Before a busbar is cut, a screw presses it onto its bed. This part is the foot of that screw and also what the user turns. Heights are from the bed.

- The screw is an M6 × 40 set screw, fixed 10 mm deep in the part. It turns in a plate whose lower edge is at height 44.3.
- Bar is up to 12 mm thick. The foot must reach the bare bed, and lift clear of the thickest bar.
- A 40 mm ram comes down beside it to height 29.5; its surface passes 9.8 mm from the screw's axis.
- Fingers give about 1 N·m, or 1 / (0.2 × 0.006 m) = 830 N of clamping. A spanner should fit too.
- Soft copper must not be dented.
- One per machine, 600 machines a year.

Hexagon bar gives a grip for fingers and spanner with no milling, so the pad is sawn from 16 mm C45 hexagon and turned from both ends.

The lower end is chamfered to a round face 15.7 mm across. That spreads 830 N over 193 mm², 4.3 MPa, which copper takes without a dent.

Height is a matter of reach. At 18 mm the pad touches the bare bed with 3.7 mm of the screw still in the plate, and a shorter pad would leave less. Screwed right up, its face is at 26 mm, well clear of 12 mm bar.

The hexagon is only 13 mm high. On 12 mm bar it ends at height 25, below the ram's lowest point. Only the 11 mm neck rises beside the ram, 4.3 mm clear of it.

The M6 thread is 12 mm deep for the 10 mm of screw, and the hole stays closed at the bottom.

The part in CadQuery (millimetres):

```python
"""Hold-down pad."""

from math import cos, radians, tan
import cadquery as cq

PAD_AF = 16
PAD_HEX_H = 13
PAD_NECK_D = 11
PAD_H = 18
PAD_THREAD = 12

# The land of hexagon bar: its corners, chamfered at both ends to just inside the flats.
land_r = 1.16 * PAD_AF / 2
land_chamfer = 0.09 * PAD_AF

# The (radius, z) contour of the pad, turned about Z
pad = (
    cq.Workplane("XZ")
    .polyline([
        (0, 0),
        (land_r - land_chamfer, 0),
        (land_r, land_chamfer),
        (land_r, PAD_HEX_H - land_chamfer),
        (land_r - land_chamfer, PAD_HEX_H),
        (PAD_NECK_D / 2, PAD_HEX_H),
        (PAD_NECK_D / 2, PAD_H - 0.5),
        (PAD_NECK_D / 2 - 0.5, PAD_H),
        (0, PAD_H),
    ])
    .close()
    .revolve(360, (0, 0, 0), (0, 1, 0))
)

# Trimmed to a hexagon about Z
hexagon = (
    cq.Workplane("XY", origin=(0, 0, -50))
    .polygon(6, PAD_AF / cos(radians(30)))
    .extrude(100)
)

# Stepped drilling from the top: 6 mm flat-bottomed, then 5 mm with a 118 degree point
drilling = (
    cq.Workplane("XZ", origin=(0, 0, PAD_H))
    .polyline([
        (0, 0),
        (6 / 2, 0),
        (6 / 2, -PAD_THREAD),
        (5 / 2, -PAD_THREAD),
        (5 / 2, -(PAD_THREAD + 2)),
        (0, -(PAD_THREAD + 2 + 5 / 2 * tan(radians(90 - 118 / 2)))),
    ])
    .close()
    .revolve(360, (0, 0, 0), (0, 1, 0))
)

result = pad.intersect(hexagon).cut(drilling)
```
